- Holds the elastic cuff of a robot arm's protective jacket over a turning joint.
- Datum: the outer face of the joint's fixed flange, z along the forearm.
- The flange is 95 across, with twelve M3 screws on an 84 circle; their heads are 5.5 across.
- A round fixed body, 74 across, stands on the flange up to z 10.
- Beyond it the forearm, 65 across, turns ±170° inside the ring. Four screws with heads 9.5 across and 2.75 high stand on it at z 41, 90° apart, and must be reached with the ring in place.
- The cuff is 15 wide and begins at z 36.
- Load: the cuff's grip and the drag of cloth.
- Paint mist outside; 100 a year.

The cuff must sit on something that does not turn, yet beyond z 10 everything inside is turning. So the ring stands on the fixed flange like a sleeve and reaches out over the forearm to z 51, where the cuff ends. A ring of 50 would leave the cuff's last 1 mm hanging over the rim.

A 2 mm flange goes under the joint's own twelve screws, which saves any extra fastening. The sleeve is 78 across, about the most that fits inside the screw heads. The 74.1 bore centres it on the fixed body and leaves 4.5 mm round the forearm, or 1.8 mm over its screw heads. The wall is just under 2 mm, enough for an elastic band.

Four 11 mm holes at z 41 let the forearm's screws be turned and taken out once the joint is lined up and the cuff pushed aside. The ring is turned from 6061 tube, which saves boring out a solid bar, and then drilled in a jig. Even so, about four fifths of the tube is cut away to leave the flange standing.

CAD program (CadQuery, mm):

```python
"""Cuff ring J4."""

import cadquery as cq

CLEAR = {3: 3.4, 4: 4.5, 5: 5.5, 6: 6.6, 8: 9, 10: 11, 12: 13.5}  # ISO 273, medium
LEAD_IN = 0.5  # chamfer on spigots and bores
SPIGOT_COLLAR = 10
ROOT_SCREWS = 4
ROOT_ROWS = (20, 48)

FLANGE_D, FLANGE_THICKNESS, FLANGE_PCD, FLANGE_THREAD = 95, 8, 84, 3  # reducer's flange
BODY_D = 74  # reducer's body
OUTPUT_HEIGHT = 19  # reducer's output

CLOTH = 1
ELBOW_HEM = 24
CUFF_WIDE = 15
CUFF_RING_D, CUFF_RING_FLANGE, KEY_HOLE = 78, 2, 11  # on the reducers of J4 and J6, where it carries a cuff

long = OUTPUT_HEIGHT + ELBOW_HEM + CLOTH + CUFF_WIDE - FLANGE_THICKNESS
key_z = OUTPUT_HEIGHT + SPIGOT_COLLAR + ROOT_ROWS[0] - FLANGE_THICKNESS

# Under the screws of a reducer's flange
flange = cq.Workplane("XY").circle(FLANGE_D / 2).extrude(CUFF_RING_FLANGE).edges("%CIRCLE").chamfer(LEAD_IN)
sleeve = cq.Workplane("XY").circle(CUFF_RING_D / 2).extrude(long).faces(">Z").edges().chamfer(LEAD_IN)
ring = (
    flange.union(sleeve)
    .faces(">Z")
    .workplane(origin=(0, 0, long))
    .hole(BODY_D + 0.1)
    .edges(cq.selectors.RadiusNthSelector(0))
    .chamfer(LEAD_IN)
)

flange_holes = (
    cq.Workplane("XY")
    .polarArray(FLANGE_PCD / 2, 15, 360, 12)
    .circle(CLEAR[FLANGE_THREAD] / 2)
    .extrude(CUFF_RING_FLANGE)
)
ring = ring.cut(flange_holes)

# on J4 it has holes for the key to the forearm tube's screws
key_hole = cq.Workplane("YZ", origin=(0, 0, key_z)).circle(KEY_HOLE / 2).extrude(CUFF_RING_D)
for k in range(ROOT_SCREWS):
    ring = ring.cut(key_hole.rotate((0, 0, 0), (0, 0, 1), 360 * k / ROOT_SCREWS))

result = ring
```
